We need a small tie between the tubular guard hoop of a wheelchair football unit and the unit's upright side wall, one per side, 100 a year. The hoop is 25.4 mm aluminium tube and the wall 3 mm aluminium sheet. At the tie, the tube's axis lies 24.9 mm outboard of the wall's outer face and 8.6 mm above the wall's top edge; it runs 17 degrees off the wall's plane and falls 22 degrees toward the rear. A load of 200 N down on the hoop's front corner, 190 mm ahead, pivots about the next fixing some 50 mm behind, so the tie props the tube with about 940 N.

A plate set square to the tube needs only a round bite, where any other angle would need an ellipse. It is laser-cut from 3 mm 5052 sheet, tumbled and welded at both ends.

The bite has a diameter of 25.5 mm and cups about 109 degrees of the tube, from its inboard side to just past its underside, where the push comes. The other end is a straight edge of 40 mm, set back to suit the 17 degree lean. About 34.5 mm of it lies on the wall; the rest stands above the wall's top.

This is a hard-worked weld. As a plain bracket it sees 940 × 25 = 23.5 N m on a section of 34.5 × 3 mm, or about 40 MPa, against the 65 MPa at which welded 5052 may yield. A straight edge of 28 mm would lay only 22.5 mm on the wall, and the same sum would give about 92 MPa, some 40% too much. The fixing behind takes part of the moment, so the true figure should be lower, but by how much is not known. The stay still needs a load test.

CAD program (OpenSCAD, mm):

```openscad
// Hoop stay. Square to the tube, with x down along the side wall.

$fn = 96;

SHEET = 3.04;
SIDE_X = 249;
HOOP_D = 25.4;
HOOP_CORNER = 56;
// Straights as [length], bends as [radius, angle]
HOOP_RUN = [[242], [HOOP_CORNER, 95], [40], [512, 38], [42], [HOOP_CORNER, 47]];
STAY_AT = 482;  // so far along the hoop a stay ties it to the side wall
STAY_EDGE = [7, 47];

function run_length(step) = len(step) == 1 ? step[0] : step[0] * step[1] * PI / 180;

function turn(step, distance) = len(step) == 1 ? 0 : distance / step[0] * 180 / PI;

function advance(step, distance, heading) =
    len(step) == 1
        ? distance * cos(heading)
        : step[0] * (sin(heading + turn(step, distance)) - sin(heading));

// The x of a point on the right half's centre line, and its heading.
function on_hoop(distance, i = 0, x = 0, heading = 0) =
    let (
        step = HOOP_RUN[i],
        d = min(distance, run_length(step)),
        next_x = x + advance(step, d, heading),
        next_heading = heading + turn(step, d)
    )
    distance <= run_length(step) || i == len(HOOP_RUN) - 1
        ? [next_x, next_heading]
        : on_hoop(distance - d, i + 1, next_x, next_heading);

stay_point = on_hoop(STAY_AT);
lean = stay_point[1] - 90;
wall = (stay_point[0] - SIDE_X) / cos(lean) - SHEET / 2 * tan(lean);
r = HOOP_D / 2;

module stay() {
    linear_extrude(SHEET, center = true)
        difference() {
            polygon([
                [STAY_EDGE[0], wall],
                [STAY_EDGE[1], wall],
                [STAY_EDGE[1], wall - 4],
                [r + 2, -5],
                [0, -5],
                [0, r - 1],
                [3, r + 2]
            ]);
            circle(d = HOOP_D + 0.1);
        }
}

stay();
```
